- Hollow motor shaft of a robot joint: 3,030 rpm, 2 N·m. Heights in mm from the joint's output face.
- Seal lip for a 20 mm shaft: −2 to −0.5.
- Wave generator: 1 to 14, pressed on; bore 24 with two flats 22.1 apart.
- Bearings 6805 (25 × 37 × 7): 33 to 40 and 69 to 76.
- Magnet rotor, glued: bore 28, 44 to 67.
- Slip clutch: 79 to 88.6. Its washers have 24.2 bores with flats 22.2 apart and must turn with the shaft. A 310 N spring pushes the stack against a snap ring SW 24, 1.2 thick.
- Encoder ring: bore 24, from 91.2, held by a set screw. A circuit board lies at 98.
- Inside runs a 15 mm tube at 1/101 of the speed; its bush, 17 × 10, sits in the upper end.
- Grease below, dry above.
- 90 a year.

Seven neighbours thread onto this shaft, so its diameters rise from both ends toward one collar: 20, 24, 25 and 28 mm from below, 24, 25 and 28 from above. Each piece slides over the smaller seats and stops at its own. Only the encoder ring has no shoulder: a gauge sets it at 91.2 before its screw is tightened. The collar, 31 mm across at 42 to 44, sets the magnets.

I turn it from 42CrMo4 and grind the journals, 0.01 mm over the bearings' bore. The seal's 20 mm seat is plunge-ground too, as the spiral that turning leaves can carry grease past the lip. The wave generator's seat is 24.02 for its press fit. Two flats 22 mm apart drive it, and two more drive the clutch washers and seat the set screw.

A 16 mm bore leaves 0.5 mm round the tube, and opens to 17 for the bush. The ring's groove is 0.4 mm deep. The flats interrupt it, yet about 22 mm² remain: 310 / 22 = 14 MPa. Between groove and bush 3.1 mm of steel is left, and 2.5 mm behind the flats.

CAD program (CadQuery, mm):

```python
"""Large rotor shaft."""

import cadquery as cq

SLIP = 0.02  # a side, off the shaft: pilots and bonded seats
TIGHT = 0.005  # a side: bearing journals
LEAD = 0.5  # lead-in chamfer
EDGE = 0.3  # chamfer of the other edges
BEARINGS = {"6805": (25, 28.8, 37, 7)}  # bore, inner ring, outside, width


class LARGE:
    gear_z = (10, 28, 31)
    case_z = 72
    stator_z = (42, 68)
    bearing = "6805"
    shield_z = 78
    spigot = 3
    shaft = 12
    shaft_bore = 8
    flat = 11
    cam_z = 14
    bush = (8.5, 10)
    inner_seal = (10, 13, 4)
    star = (17, 24, 3)
    star_z = 80
    pillar_lengths = (20, 20)


class CLUTCH:  # the brake star slips between two washers
    washer = 1
    spring = 3.6


class SNAP_RING:  # SW rings without lugs, by shaft diameter
    thick = 1.2
    groove = 1.3
    depth = {24: 0.4, 16: 0.3}


class CODE:  # the encoder rings' nonius discs, for iC-MU sensors; gap: to the board, set with a gauge within the play
    disc = 1
    gap = 1.4
    play = 0.4


def board_z(joint):
    return joint.shield_z + joint.pillar_lengths[0]


def bearing_seats(joint):
    """Where the front and the rear bearing of the rotor shaft begin."""
    return joint.gear_z[2] + 2, joint.case_z - joint.spigot


def rotor_seat(joint):
    return round(BEARINGS[joint.bearing][1] / 2)


def shaft_end(joint):
    return board_z(joint) - CODE.gap - CODE.disc - CODE.play


def clutch_z(joint):
    """Where each piece of the clutch begins: washer, star, washer, spring, washer and snap ring."""
    upper = joint.star_z + joint.star[2]
    top = upper + CLUTCH.washer + CLUTCH.spring
    return joint.star_z - CLUTCH.washer, joint.star_z, upper, upper + CLUTCH.washer, top, top + CLUTCH.washer


def ring_groove(joint):
    """Its radius and its two flanks; the spring holds the ring against the second."""
    flank = clutch_z(joint)[-1] + SNAP_RING.thick
    return joint.shaft - SNAP_RING.depth[2 * joint.shaft], flank - SNAP_RING.groove, flank


def rotor_shaft_profile(joint):
    bore, _, _, width = BEARINGS[joint.bearing]
    front, rear = bearing_seats(joint)
    journal, seat, end = bore / 2 + TIGHT, rotor_seat(joint) - SLIP, joint.shaft - SLIP
    collar, collar_r = joint.stator_z[0], rotor_seat(joint) + 1.5
    nose, tip, cam = joint.inner_seal[0], 0.5 - joint.inner_seal[2], joint.shaft + 2 * TIGHT
    clutch, top = clutch_z(joint)[0], shaft_end(joint)
    bush_r, bush = joint.bush[0], top - joint.bush[1]
    return [
        (joint.shaft_bore, tip), (nose - LEAD, tip), (nose, tip + LEAD), (nose, 1),
        (cam - EDGE, 1), (cam, 1 + EDGE), (cam, front - 1),
        (journal, front - 0.5), (journal, front + width), (seat, front + width), (seat, collar),
        (collar_r, collar), (collar_r, collar + 2), (seat, collar + 2),
        (seat, rear - EDGE), (seat - EDGE, rear), (journal, rear),
        (journal, clutch), (end, clutch), (end, top - EDGE), (end - EDGE, top),
        (bush_r + EDGE, top), (bush_r, top - EDGE), (bush_r, bush), (joint.shaft_bore, bush),
    ]


joint = LARGE

shaft = (
    cq.Workplane("XZ")
    .polyline(rotor_shaft_profile(joint))
    .close()
    .revolve(360, (0, 0, 0), (0, 1, 0))
)

groove_r, groove_z0, groove_z1 = ring_groove(joint)
shaft = shaft.cut(
    cq.Workplane("XY", origin=(0, 0, groove_z0))
    .circle(joint.shaft)
    .circle(groove_r)
    .extrude(groove_z1 - groove_z0)
)

for z0, z1 in ((1, joint.cam_z), (clutch_z(joint)[0], shaft_end(joint))):  # flats for the wave generator and the clutch washers
    shaft = shaft.cut(
        cq.Workplane("XY", origin=(0, 0, z0))
        .rarray(1, 2 * joint.flat + joint.shaft, 1, 2)
        .rect(2 * joint.shaft, joint.shaft)
        .extrude(z1 - z0)
    )

result = shaft
```
